Job: show the team's name on the front of a round robot and screen the circuit boards behind it. The name needs a width of 120 mm as seen from ahead.

Datum: the top edge of the robot's skin, on the front centre line. The skin is a thin ring of 105 mm outside radius. It offers two fixing places 39 degrees each side of the front, 6 mm below the datum: pairs of 0.8 mm holes, 12 mm apart, on a line sloping down at 45 degrees away from the front.

A stiffening card of the same outside radius stands on the skin's edge, 40 mm high and 85 degrees wide. Its own hole pairs, also 12 mm apart but level, are 32 degrees each side and 35 mm above the datum.

The boards' plugs reach 13 mm above the datum. Indoor use, no load but handling. Quantity: one a year.

Only handling loads it, and it must take print or marker, so it is 0.5 mm white card, cut flat and rolled to a 105 mm inside radius to lie on the skin.

An arc of 85 degrees matches the stiffener and shows 2 x 105.5 x sin 42.5° = 143 mm from ahead, more than the name needs. The height is 52 mm: 40 mm above the skin, level with the stiffener's top and well over the plugs, and 12 mm of lap below the edge.

The lap is set by the sloping hole pairs. At 45 degrees they spread 4.2 mm up and down from their middle, so 12 mm leaves about 1.8 mm from hole centre to either edge of the lap. All four pairs are 0.8 mm holes cut with the blank, so the fixing wires find their way through both layers.

CAD program (CadQuery, mm):

```python
"""Name card. Origin: on the ring's axis, level with the card's lower edge, 12 mm below the datum. The front is -y."""

import cadquery as cq

CARD_T = 0.5
BAND_D, BAND_H, BAND_Z = 210, 62, 27
BAND_R = BAND_D / 2
CARD_ARC, CARD_H, CARD_LAP = 85, 52, 12
CARD_Z = BAND_Z + BAND_H - CARD_LAP
STAPLE_W = 12
STAPLE_HOLE = 0.8
LOW_STAPLES = [(side * 39, CARD_Z + CARD_LAP / 2, -side * 45) for side in (-1, 1)]
HIGH_STAPLES = [(side * 32, CARD_Z + CARD_H - 5, 0) for side in (-1, 1)]


def radial(angle):
    """The upright plane through the ring's axis at that angle from the front; its x runs outward."""
    return cq.Workplane("XZ").transformed(rotate=(0, angle - 90, 0))


def staple_place(angle, z, slant):
    """On the outside of the outer card; z points outward."""
    return (
        cq.Workplane("XY")
        .transformed(rotate=(0, 0, angle))
        .transformed(offset=(0, -BAND_R - CARD_T, z), rotate=(90, 0, 0))
        .transformed(rotate=(0, 0, slant))
    )


inside = BAND_R
middle = 0
arc = CARD_ARC
height = CARD_H
staples = LOW_STAPLES + HIGH_STAPLES
bottom = CARD_Z

card = (
    radial(middle - arc / 2)
    .moveTo(inside, 0)
    .rect(CARD_T, height, centered=False)
    .revolve(arc, (0, 0, 0), (0, 1, 0))
)
for angle, z, slant in staples:
    holes = (
        staple_place(angle, z - bottom, slant)
        .rarray(STAPLE_W, 1, 2, 1)
        .circle(STAPLE_HOLE / 2)
        .extrude(-4 * CARD_T)
    )
    card = card.cut(holes)

result = card
```
